Folding closet doors are guided at the bottom by rollers that run in a rail on the floor, across the doorway. The same rail holds the seats on which the doors pivot.

- Doorway: 1,670 mm between the jambs. All positions are from its middle.
- Rollers: 17 mm across, on upright axes. They run between 23 and 752 mm on each side and need about 5 mm of groove depth.
- Pivot seats: 17.1 mm wide and 5 mm thick, lying in the groove from 764 to 812 mm on each side. Each is clamped by a 4.2 mm screw at 777 mm that goes on into the floor.
- Sideways load: 390 N from a roller or a seat when someone leans on an open door.
- The doors' lower edges are 15 mm above the floor. People step over the rail and sometimes on it, so it may be 10 mm high at most.
- Indoor floor, swept and wiped. One rail per closet, 20,000 a year.

A long piece with one constant section suits an extrusion: aluminium 6063-T6, sawn to 1,669 mm and drilled.

The groove is 17.4 mm wide, which gives the rollers 0.4 mm of play and the seats 0.3 mm. It is 5 mm deep over a 2 mm floor, so the rail is 7 mm high and the seats end flush with its top.

The groove's walls are only 1.5 mm thick. Sloping flanks, joined to them at the top, brace them against the 390 N and spread the foot to 34 mm. They also leave no upright edge to trip on. The hollows under the flanks are open downward, so the die needs no core.

Five countersunk holes, 275 mm apart, fix the rail with the screw heads below the rollers' path. Two plain 4.5 mm holes at 777 mm pass the seats' screws.

The part in CadQuery (millimetres):

```python
"""Floor rail."""

import cadquery as cq

SIDES = (-1, 1)
CLEAR_4 = 4.5
CLEAR_3, SINK_3 = 3.4, 6.1
SAWN = 1
OPEN_W = 1670
RAIL_W, RAIL_TOP, RAIL_H, RAIL_WALL, RAIL_FLOOR = 34, 24, 7, 1.5, 2
GUIDE_W = 17.4  # the rail's groove
RAIL_SCREWS = [275 * i for i in range(-2, 3)]
JAMB_GAP = 8
PIVOT_IN = 25
SEAT_SCREW = -25
PIVOT_X = OPEN_W / 2 - JAMB_GAP - PIVOT_IN
RAIL_HOLES = [(x, 0) for x in RAIL_SCREWS]
SEAT_HOLES = [(s * (PIVOT_X + SEAT_SCREW), 0) for s in SIDES]


def rail_section():
    foot, top, groove, under = RAIL_W / 2, RAIL_TOP / 2, GUIDE_W / 2, RAIL_H - RAIL_WALL
    half = [
        (groove + RAIL_WALL, 0),
        (groove + RAIL_WALL, under),
        (top - 0.5, under),
        (foot - 2, 0),
        (foot, 0),
        (top, RAIL_H),
        (groove, RAIL_H),
        (groove, RAIL_FLOOR),
    ]
    return half + [(-y, z) for y, z in half[::-1]]


rail = (
    cq.Workplane("YZ")
    .polyline(rail_section())
    .close()
    .extrude((OPEN_W - SAWN) / 2, both=True)
    .copyWorkplane(cq.Workplane("XY", origin=(0, 0, RAIL_FLOOR)))
    .pushPoints(RAIL_HOLES)
    .cskHole(CLEAR_3, SINK_3, 90)
    .pushPoints(SEAT_HOLES)
    .hole(CLEAR_4)
)

result = rail
```
